- The visible face of a ceiling fan filter unit. It keeps fingers off the filter's paper and lets 0.233 m³/s of clean air down into the room with little loss.
- Datum: middle of the unit's foot, at ceiling-grid level.
- The filter's open face above is 1075 x 465 mm, with its paper at z 15.5.
- It goes up through the foot's opening of 1180 x 570 mm.
- It hangs on six M4 standoffs that end at z 5.5, at x/y 332/-273, -276/-273, 578/28 and the three points opposite these through the middle.
- Above it, screw heads come down to z 7.8 over the standoffs' row, and brackets at the edge to z 14.
- Carries only itself. One fitter takes it down overhead.
- Wiped with alcohol and water.
- Yearly need: 300.

Fingers must stay out while air passes freely, so I use many narrow slots: 897 of 40 x 5 mm, over 1074 x 461 mm, which matches the filter's open face. They open 0.179 m². The air passes at 0.233/0.179 = 1.3 m/s, a dynamic pressure of only about 1 Pa.

With so many equal slots, a turret punch is the right machine. It makes each in one stroke of one tool, where a laser would have to pierce and trace every outline. The sheet is 1 mm 5052, which keeps the grille near 1.4 kg for work overhead. It is anodised, so that it can be wiped.

The outline of 1176 x 566 mm leaves 2 mm all round in the foot's opening. All four edges are folded up by 8.5 mm. This stiffens the thin sheet, turns the cut edges away from the room, and ends 1 mm below the brackets. Six 4.5 mm holes take the screws.

The part in CadQuery (millimetres):

```python
"""Grille. The origin is the middle of its face toward the room, 4.5 mm above the brief's datum; the folds stand up."""

import math

import cadquery as cq

THIN = 1.0  # sheet
THIN_BEND = 2 * THIN
CLEAR_4 = 4.5
LENGTH = 1210
WIDTH = 600
END, SIDE = LENGTH / 2, WIDTH / 2
BRACKET_X = 304
CLIP_INSET = 27
GRILLE_INSET, GRILLE_RIM = 17, 8.5
GRILLE_SCREW_OFFSET = 28  # along the edge, from the middle of a bracket to its standoff
GRILLE_SLOT, GRILLE_PITCH, GRILLE_COUNT = (40, 5), (47, 12), (23, 39)
BOTH = (-1, 1)

GRILLE_SCREWS = [
    (way * px, way * py)
    for way in BOTH
    for px, py in (
        (BRACKET_X + GRILLE_SCREW_OFFSET, CLIP_INSET - SIDE),
        (END - CLIP_INSET, GRILLE_SCREW_OFFSET),
        (BRACKET_X - GRILLE_SCREW_OFFSET, SIDE - CLIP_INSET),
    )
]


def flanges(plane, edge, half_run, length, t):
    """A pair of square folds on opposite sides, with their outside faces at edge from the middle."""
    r = 2 * t
    bend = edge - r
    diagonal = math.sqrt(0.5)
    flange = (
        cq.Workplane(plane)
        .moveTo(bend, 0)
        .threePointArc((bend + r * diagonal, r - r * diagonal), (edge, r))
        .lineTo(edge, length)
        .lineTo(edge - t, length)
        .lineTo(edge - t, r)
        .threePointArc((bend + (r - t) * diagonal, r - (r - t) * diagonal), (bend, t))
        .close()
        .extrude(half_run, both=True)
    )
    return flange.union(flange.rotate((0, 0, 0), (0, 0, 1), 180))


x, y = END - GRILLE_INSET, SIDE - GRILLE_INSET
field = (
    cq.Workplane("XY")
    .rect(2 * (x - THIN_BEND), 2 * (y - THIN_BEND))
    .rarray(*GRILLE_PITCH, *GRILLE_COUNT)
    .rect(*GRILLE_SLOT)
    .pushPoints(GRILLE_SCREWS)
    .circle(CLEAR_4 / 2)
    .extrude(THIN)
)

grille = (
    flanges("YZ", y, x - THIN_BEND, GRILLE_RIM, THIN)
    .union(flanges("XZ", x, y - THIN_BEND - 1, GRILLE_RIM, THIN))
    .union(field)
)

result = grille
```
